Behind a service opening in a robot's back sit its breaker, fuses and main board. Staff open it with a hand tool; guests' fingers must stay out.

Interfaces, from the opening's centre, in mm:
- Opening 192 wide × 236 high, corner radius 10, in a 3 mm ABS wall.
- Tapped M4 plates behind the wall at (±104, ±100).
- The flat seat round the opening is 223 wide and ends 136 above the centre.
- A charge socket with an 18 mm nut sits 162 below the centre.

The equipment inside gives off at most 35 W on average, which has to leave without a fan, through this part and through the body's ABS wall, of which about 1 m² encloses the same space. It is wiped with a damp cloth and gets the odd knock from a knee. 300 a year.

A flat cover is enough, since the seat is flat. I take 3 mm ABS, which matches the wall, and have it routed, the slots with a 3 mm cutter: at 300 a year it needs no tool of its own, and the slots cost only cutting time. A laser would melt and char the edges, and ABS gives off hydrogen cyanide under it.

At 222 × 272 with 10 mm corners it fills the seat's width, laps the opening by 15 mm at the sides and 18 mm above and below, and stays clear of the charge socket's nut. Four 4.5 mm holes meet the M4 plates.

For the heat there are twenty slots, 60 × 4, in two groups centred 75 mm above and below the middle. Cool air enters low and warm air leaves high. Together they open about 47 cm². By themselves, with 24 cm² in, 24 cm² out and 150 mm between the groups, they would pass the 35 W only with the air inside some 45 K above the room. The body's wall does most of the work: 1 m² at about 3.5 W/m²K sheds 35 W at 10 K. At 4 mm wide they keep fingers out. They would not keep out a jet of water, but the job is a damp cloth.

The model, in FreeCAD:

```python
"""Hatch."""

import FreeCAD as App
import Part
from FreeCAD import Vector

CLEAR = {3: 3.4, 4: 4.5, 5: 5.5, 6: 6.6, 8: 9}  # clearance holes, ISO 273 medium
HATCH = (222, 272, 3)
HATCH_HOLES = (208, 200)
HATCH_SLOT, HATCH_SLOT_PITCH, HATCH_SLOT_ROWS, HATCH_SLOT_V = (60, 4), (76, 10), 5, 75


def slot(length, width, height):
    r = width / 2
    x = length / 2 - r
    wire = Part.Wire([
        Part.LineSegment(Vector(-x, -r, 0), Vector(x, -r, 0)).toShape(),
        Part.Arc(Vector(x, -r, 0), Vector(x + r, 0, 0), Vector(x, r, 0)).toShape(),
        Part.LineSegment(Vector(x, r, 0), Vector(-x, r, 0)).toShape(),
        Part.Arc(Vector(-x, r, 0), Vector(-x - r, 0, 0), Vector(-x, -r, 0)).toShape(),
    ])
    return Part.Face(wire).extrude(Vector(0, 0, height))


hatch = Part.makeBox(*HATCH, Vector(-HATCH[0] / 2, -HATCH[1] / 2, 0))
corners = [e for e in hatch.Edges if e.BoundBox.ZLength > HATCH[2] / 2]
hatch = hatch.makeFillet(10, corners)

cutters = []
for sx in (-1, 1):
    for sy in (-1, 1):
        hole = Vector(sx * HATCH_HOLES[0] / 2, sy * HATCH_HOLES[1] / 2, 0)
        cutters.append(Part.makeCylinder(CLEAR[4] / 2, HATCH[2], hole))
        for row in range(HATCH_SLOT_ROWS):
            x = sx * HATCH_SLOT_PITCH[0] / 2
            y = sy * HATCH_SLOT_V + (row - (HATCH_SLOT_ROWS - 1) / 2) * HATCH_SLOT_PITCH[1]
            cutters.append(slot(*HATCH_SLOT, HATCH[2]).translated(Vector(x, y, 0)))
hatch = hatch.cut(cutters)

result = hatch
Part.show(result)
```
